On our measuring craft each float slides a little along the craft on its fore cross tube, because the moulding shrinks and grows with warmth. A spacer on the tube holds the float sideways, and must not wear it.

Datum: the middle of the float's tube passage, seen along the tube. The passage is oblong, 31 mm high and 55 mm long. Its mouth is rounded out to 46 mm high. Round it lies a flat-floored recess, 61 x 85 mm with round ends, a 3 mm radius at the foot of its walls, and walls that lean outward. The tube is 30 mm in diameter and may stand up to 12 mm either side of the middle. The spacer is 40 mm outside and 31 mm inside.

Design the piece between spacer and float. It takes 250 N along the tube, always wet and sometimes gritty. Two per float and two floats make 100 a year.

The 40 mm spacer would drop into the 46 mm mouth, so this piece must bridge it and spread the load on the flat floor beyond.

Its outline is the recess's flat: 57.5 mm wide and 81.5 mm long, clear of the 3 mm radius. The recess walls keep it in place, so it moves with the float and the spacer slides on it. Its slot matches the passage, 31 x 55 mm, and lets the tube travel its full 12 mm each way.

With the tube in the middle, the spacer touches only the two long edges of the slot. Each takes 125 N about 6 mm inside its support, over some 25 mm of width. At 4 mm thick the bending stress is 125 x 6 x 6/(25 x 16) = 11 MPa; at 2 mm it would be 45 MPa. Acetal slides well when wet. The piece is flat, so it is laser-cut from sheet.

The model, in OpenSCAD:

```openscad
// Thrust washer. Its slot matches the fore passage; it moves with the hull, and the spacer slides on it.

$fn = 192;

TUBE_D = 30;
THRUST_W = 57.5;  // an oblong washer fills the flat floor of each fore recess and takes the spacer's thrust and wear off the hull
THRUST_T = 4;
PASSAGE_D = TUBE_D + 1;
PASSAGE_STRETCH = [0, 24];  // the fore passage is oblong, as the hull's length varies by 1 % with shrinkage, and with warmth

module slot(separation, d) {
    hull()
        for (x = [-separation / 2, separation / 2])
            translate([x, 0]) circle(d = d);
}

linear_extrude(THRUST_T)
    difference() {
        slot(PASSAGE_STRETCH[1], THRUST_W);
        slot(PASSAGE_STRETCH[1], PASSAGE_D);
    }
```
